This is the hard cap that the thumb presses on a crane control's direction button, with up to 100 N. Heights are from the panel's face.

- It sits in a rubber boot: the pocket is 15 mm wide at height 6.7 and 17.9 mm wide from 7.8 up to the boot's top at 8.5. The boot's 0.8 mm web lies between cap and plunger.
- The boot's inner bead, 1.2 mm thick, hangs in a round recess in the plunger, 11.4 mm wide, from 5.9 down to 4.3. The cap must squeeze it by 25% against the recess wall.
- Below the recess a 3 x 4.1 mm slot runs down through the plunger to −2.3, where it opens to 3.3 x 5.8 mm.

The cap goes on from above, last, and must stay on. Oil and weather. We use 40,000 a year in black.

The cap is reached only from above, so it snaps in. ABS gives a good visible face and enough spring for one fitting.

The disc is 17.5 mm wide and tapers to 14.8 mm underneath to match the pocket. Its top is level with the boot. A 25% squeeze leaves 0.9 mm for the bead, so the hub is 11.4 − 2 x 0.9 = 9.6 mm across. It is cored to a 1.1 mm wall with a bar across the middle that carries the prongs, and its edge is chamfered to enter the bead.

Two prongs, 1.2 mm thick, run down the slot. Their barbs catch below −2.3 with 0.2 mm of play. To pass the slot each bends in 0.45 mm over 6.8 mm of free length: 1.5 x 1.2 x 0.45 / 6.8² = 1.8% strain, once. Two slides in the mould form the barbs' shoulders.

The model, in FreeCAD:

```python
"""Black face."""

import math

import FreeCAD as App
import Part
from FreeCAD import Vector

DRAFT = 0.6
MEMBRANE = 0.8
BOOT_H = 8.5
FACE_R = 8.75
FACE_Z = 6.7
FACE_SEAT_R = 7.4
FACE_RIM = 7.8
HUB_R = 4.8
PLUNGER_TOP = FACE_Z - MEMBRANE
HUB_Z = PLUNGER_TOP - 1.6
BARB_H = 2
PRONG = -2.5


def taper(height):
    """How far a drafted wall leans over a height."""
    return height * math.tan(math.radians(DRAFT))


def outline(*points):
    return Part.makePolygon([Vector(*p) for p in points + points[:1]])


def rectangle(w, h, y, z):
    """A wire at height z, centred on (0, y)."""
    return outline((-w / 2, y - h / 2, z), (w / 2, y - h / 2, z), (w / 2, y + h / 2, z), (-w / 2, y + h / 2, z))


def edges_at(shape, z):
    return [e for e in shape.Edges if abs(e.CenterOfMass.z - z) < 1e-4]


face = Part.makeCone(FACE_SEAT_R, FACE_R, FACE_RIM - FACE_Z, Vector(0, 0, FACE_Z))
face = face.fuse(Part.makeCylinder(FACE_R, BOOT_H - FACE_RIM, Vector(0, 0, FACE_RIM))).removeSplitter()
face = face.makeFillet(0.3, edges_at(face, BOOT_H))

# this hub spreads the boot's bead against the plunger
hub_h = FACE_Z - HUB_Z
lean = taper(hub_h)
hub = Part.makeCone(HUB_R - lean, HUB_R, hub_h, Vector(0, 0, HUB_Z))
hub = hub.makeChamfer(0.4, edges_at(hub, HUB_Z))

web_x = 2.9 / 2
web = Part.Face(outline(
    (-web_x, -HUB_R, HUB_Z),
    (web_x, -HUB_R, HUB_Z),
    (web_x + lean, -HUB_R, FACE_Z),
    (-web_x - lean, -HUB_R, FACE_Z),
)).extrude(Vector(0, 2 * HUB_R, 0))
pocket_r = HUB_R - 1.1
pockets = Part.makeCone(pocket_r, pocket_r - lean, hub_h, Vector(0, 0, HUB_Z)).cut(web)
hub = hub.cut(pockets)

# prongs
grow = 2 * taper(FACE_Z - PRONG)
prongs = [
    Part.makeLoft([rectangle(2.7, 1.2, y, PRONG), rectangle(2.7 + grow, 1.2 + grow, y, FACE_Z)], True, True)
    for y in (1.35, -1.35)
]

barb = Part.Face(outline(
    (-1.35, 0.75, PRONG),
    (-1.35, 0.75, PRONG - BARB_H),
    (-1.35, 1.8, PRONG - BARB_H),
    (-1.35, 2.5, PRONG - 0.5),
    (-1.35, 2.5, PRONG),
)).extrude(Vector(2 * 1.35, 0, 0))
barbs = [barb, barb.mirror(Vector(0, 0, 0), Vector(0, 1, 0))]

result = face.multiFuse([hub] + prongs + barbs).removeSplitter()
Part.show(result)
```
